- Behind the wearer of a lifting exoskeleton, one part has to carry his harness in front and the electronics at its rear.
- Datum: the part's rear face on the machine's middle line, at hip joint height; y sideways, z up.
- Frame: a beam's flat front face up to z = 96, and three round pads of 20 at (±40, 440) and (0, 466), all in the datum plane.
- Shoulder straps: two points each, at y = ±80, z = 450 and 469. Belt: y = ±60, z = 132. A sagging wearer puts 500 N on each shoulder strap.
- Glued pads in front: about 200 wide from z = 212 to 428, and 270 wide from −36 to 48.
- At the rear: a computer with holes at (±56, 370 ± 28), a power board at (±45, 254 ± 57), two joint boards at (±76, 262 ± 27), and four cable clips, each on one screw, at (±74, 152) and (±100, 334).
- Five a year, indoors.

Everything here lies on one of two parallel faces, so a flat plate is enough. I cut it by laser from 5 mm 6061-T6 and drill and tap the holes in a jig.

Five millimetres gives an M5 thread six turns, so the strap screws need no nuts among the boards behind. Each shoulder strap has two screws, 250 N apiece. The boards use M3 threads in the same plate.

The outline runs from z = −36 to 478. It is 224 wide where straps and boards sit and narrows to 180 at the waist, with rounded corners. Four M6 screws go into the beam, at y = ±40, z = 62 and 86, and three into the upper pads.

Three pairs of windows take out weight. All of them lie behind the glued pads, so the wearer cannot feel an edge or reach the electronics. Four more M3 threads take cable clips.

The model, in CadQuery:

```python
"""Back plate. The harness hangs on its front, the electronics on its back.
x runs forward from the hip axis, so the rear face, the brief's datum, lies at x = -185."""

import cadquery as cq

YAW_X = -225
SWIVEL_CHEEK = 40
BOARD_SCREW = 27
BACK_CLIPS = [(74, 152), (100, 334)]
BACK_X = YAW_X + SWIVEL_CHEEK
BACK_PLATE = 5
BACK_BOLTS = [(y, z) for y in (-40, 40) for z in (62, 86, 440)] + [(0, 466)]
COMPUTER_Z = 370
COMPUTER_SCREWS = (56, 28)
POWER_Z = 254
POWER_SCREWS = (45, 57)
BACK_BOARD = (76, 262)
STRAP_Y = 80
STRAP_Z = (450, 469)
BELT_Z = 132
BELT_SCREW = 60


def corners(half, centre):
    return [(centre[0] + j * half[0], centre[1] + k * half[1]) for j in (-1, 1) for k in (-1, 1)]


STRAP_BOLTS = {"shoulder": [(k * STRAP_Y, z) for k in (-1, 1) for z in STRAP_Z], "belt": [(k * BELT_SCREW, BELT_Z) for k in (-1, 1)]}
BACK_BOARD_SCREWS = [(j * BACK_BOARD[0], BACK_BOARD[1] + k * BOARD_SCREW) for j in (-1, 1) for k in (-1, 1)] + corners(POWER_SCREWS, (0, POWER_Z)) + corners(COMPUTER_SCREWS, (0, COMPUTER_Z))

plate = (
    cq.Workplane("YZ", origin=(BACK_X, 0, 0))
    .polyline([(-90, -36), (90, -36), (90, 40), (112, 110), (112, 478), (-112, 478), (-112, 110), (-90, 40)])
    .close()
    .extrude(BACK_PLATE)
)
plate = plate.edges("|X").edges("not(<Z or >Z)").fillet(30)
plate = plate.edges("|X").edges("<Z").fillet(15)
plate = plate.edges("|X").edges(">Z").fillet(20)

for points, d in ((BACK_BOLTS, 6.6), (sum(STRAP_BOLTS.values(), []), 5), (BACK_BOARD_SCREWS + [(k * y, z) for y, z in BACK_CLIPS for k in (-1, 1)], 3)):
    holes = cq.Workplane("YZ", origin=(BACK_X, 0, 0)).pushPoints(points).circle(d / 2).extrude(BACK_PLATE)
    plate = plate.cut(holes)

for y0, y1, z0, z1 in ((8, 76, -22, 36), (66, 92, 352, 416), (5, 36, 226, 322)):  # windows behind the pads
    for k in (-1, 1):
        window = (
            cq.Workplane("YZ", origin=(BACK_X, 0, 0))
            .moveTo(k * (y0 + y1) / 2, (z0 + z1) / 2)
            .rect(y1 - y0, z1 - z0)
            .extrude(BACK_PLATE)
            .edges("|X")
            .fillet(8)
        )
        plate = plate.cut(window)

result = plate
```
